Each jaw carries one finger of a pneumatic gripper and slides 16 mm outward in a slot. From the gripper's axis and the slot's floor, the slot is 41 wide and 18 high under lips 22 apart, a cover lies 28.5 up inside radius 28.5, two more jaws stand at 120°, and the finger seats 38 up on a 22 h9 tongue, a 10 H9 key slot 6 deep at radius 56 (closed) and two M10 bolts 31 apart, taking 1,584 N 50 mm higher. A head 17.5 high rises 21 mm and drives the jaw out with an axial push of up to 2.45 kN and in with an axial pull of up to 2.36 kN through a T-shaped wing, 21.6 wide and 5.95 thick, on a 9 mm web with R2 roots and 8.4 mm free behind; its outer face leans in 16 per 21 of height and, closed, ends at radius 38, height 7; 1,800 a year.

The wing must pull as well as push, so the jaw needs a sloped T-groove with lips behind the wing. I mill it from 42CrMo4 bar at about 30 HRC, which needs no quench afterwards. The guide faces are ground, and nitriding gives the wear surface.

The groove is wider than the 21.95 mm neck, so the lips lie in the 40 mm flange, which runs inward to radius 13 to hold them. They are 8 mm thick and 13.4 mm apart, clear of the web's root radii, and bear on 4.1 mm of wing per side. Closed, 7 mm of height is engaged: a pull of at most 2.36 kN / sin 37.3° = 3.9 kN on 72 mm² is 54 MPa.

The groove's ends are fully round, 6 mm across, because the lips bend there; 5.8 mm of flange remains outside them. Above the flange only the groove's floor continues, up a nose that ends 0.5 mm under the cover.

The part in OpenSCAD (millimetres):

```openscad
// Jaw. Origin on the slot's floor under the key slot; +X is outward.

$fn = 96;
eps = 0.01;

JAW_STROKE = 16;
PISTON_STROKE = 21;
PLAY = 0.05;  // comes off the jaw's neck and flange, and off the wing
SLOT_Z = 84;
SLOT_W = 41;
SLOT_H = 18;
NECK_W = 22;
JAW_R = 56;  // to the key slot, closed
JAW_L = 52;
JAW_H = 38;
FLANGE_W = 40;
JAW_EDGE = 0.4;
KEY_W = 10.02;  // the middle of 10 H9
KEY_DEPTH = 6;
FINGER_THREAD = 10;
FINGER_PITCH = 31;
FINGER_CSK_D = 11.4;
FINGER_THREAD_DEPTH = 20;
FINGER_CORE_D = 8.5;
FINGER_CORE_DEPTH = 23;
NOSE_R = 23;  // the neck's nose runs under the cover
NOSE_Z = 112;
TIP_R = 13;  // the flange runs on inward and carries the hook's lips
TIP_LEAD = 2;
WING_R = 38;  // of the outer face at the top of the cam, the head that drives the jaw
WING_W = 21.6;  // the slots' necks clock the wings
WING_T = 6;
WEB_W = 9;
LIP_T = 8;
HOOK_GAP = 0.4;  // on each side of the wing, and behind the lips
WING_ROOT = 2;  // the radius in the web's four roots
ROOT_GAP = 0.2;  // how far the lips stay from it
HOOK_W = WING_W + 2 * HOOK_GAP;  // of the groove's flat floor; its two ends are fully round
THROAT_W = WEB_W + 2 * (WING_ROOT + ROOT_GAP);  // between the lips
CAM_TOP_Z = NOSE_Z - PISTON_STROKE;

tip = TIP_R - JAW_R;
nose = NOSE_R - JAW_R;
end = JAW_L / 2;
neck = NECK_W - PLAY;
flange = SLOT_H - PLAY;
pad = (JAW_L - KEY_W) / 2;

module chamfered_rect(l, w, c = JAW_EDGE) {
    hull() {
        square([l - 2 * c, w], center = true);
        square([l, w - 2 * c], center = true);
    }
}

// Flange, with lead-ins at its inner corners
module flange_body() {
    y = FLANGE_W / 2;
    intersection() {
        translate([0, 0, PLAY / 2])
            linear_extrude(flange)
                polygon([
                    [tip + TIP_LEAD, -y], [end - JAW_EDGE, -y],
                    [end, -y + JAW_EDGE], [end, y - JAW_EDGE],
                    [end - JAW_EDGE, y], [tip + TIP_LEAD, y],
                    [tip, y - TIP_LEAD], [tip, -y + TIP_LEAD]
                ]);
        translate([tip - 1, 0, SLOT_H / 2])
            rotate([90, 0, 90])
                linear_extrude(end - tip + 2)
                    chamfered_rect(FLANGE_W, flange);
    }
}

// Neck and nose
module neck_body() {
    translate([0, 0, SLOT_H / 2])
        linear_extrude(JAW_H - KEY_DEPTH - SLOT_H / 2)
            chamfered_rect(JAW_L, neck);
    translate([nose, -neck / 2, SLOT_H / 2])
        cube([-nose, neck, NOSE_Z - SLOT_Z - SLOT_H / 2]);
}

// One of the two pads beside the key slot
module pad_body() {
    translate([0, 0, -eps])
        hull() {
            linear_extrude(KEY_DEPTH - JAW_EDGE + eps)
                chamfered_rect(pad, neck);
            linear_extrude(KEY_DEPTH + eps)
                offset(delta = -JAW_EDGE)
                    chamfered_rect(pad, neck);
        }
}

// Countersunk thread and its core, down from the origin
module finger_hole() {
    sink = (FINGER_CSK_D - FINGER_THREAD) / 2;
    translate([0, 0, -FINGER_THREAD_DEPTH])
        cylinder(h = FINGER_THREAD_DEPTH + eps, d = FINGER_THREAD);
    translate([0, 0, -FINGER_CORE_DEPTH])
        cylinder(h = FINGER_CORE_DEPTH + eps, d = FINGER_CORE_D);
    translate([0, 0, -sink])
        cylinder(h = sink + eps, r1 = FINGER_THREAD / 2, r2 = FINGER_CSK_D / 2 + eps);
}

// Sloped face and round-ended T-groove for the cam's wing; the lips lie in the flange,
// and only the groove's floor runs on up the nose
module hook_cut() {
    // Square to the wedge's slope: x runs across the hook, y inward from the wing's outer face
    translate([WING_R - JAW_R, 0, CAM_TOP_Z - SLOT_Z])
        rotate([-atan2(JAW_STROKE, PISTON_STROKE), 0, 90])
            linear_extrude(2 * JAW_H, center = true) {
                hull()
                    for (x = [-HOOK_W / 2, HOOK_W / 2])
                        translate([x, WING_T / 2])
                            circle(d = WING_T);
                translate([-THROAT_W / 2, 0])
                    square([THROAT_W, WING_T + LIP_T + eps]);
                translate([-SLOT_W / 2, WING_T + LIP_T])
                    square([SLOT_W, JAW_H]);
            }
}

difference() {
    union() {
        flange_body();
        neck_body();
        // Two pads with the key slot between them
        for (side = [-1, 1])
            translate([side * (KEY_W + pad) / 2, 0, JAW_H - KEY_DEPTH])
                pad_body();
    }
    for (side = [-1, 1])
        translate([side * FINGER_PITCH / 2, 0, JAW_H])
            finger_hole();
    hook_cut();
}
```
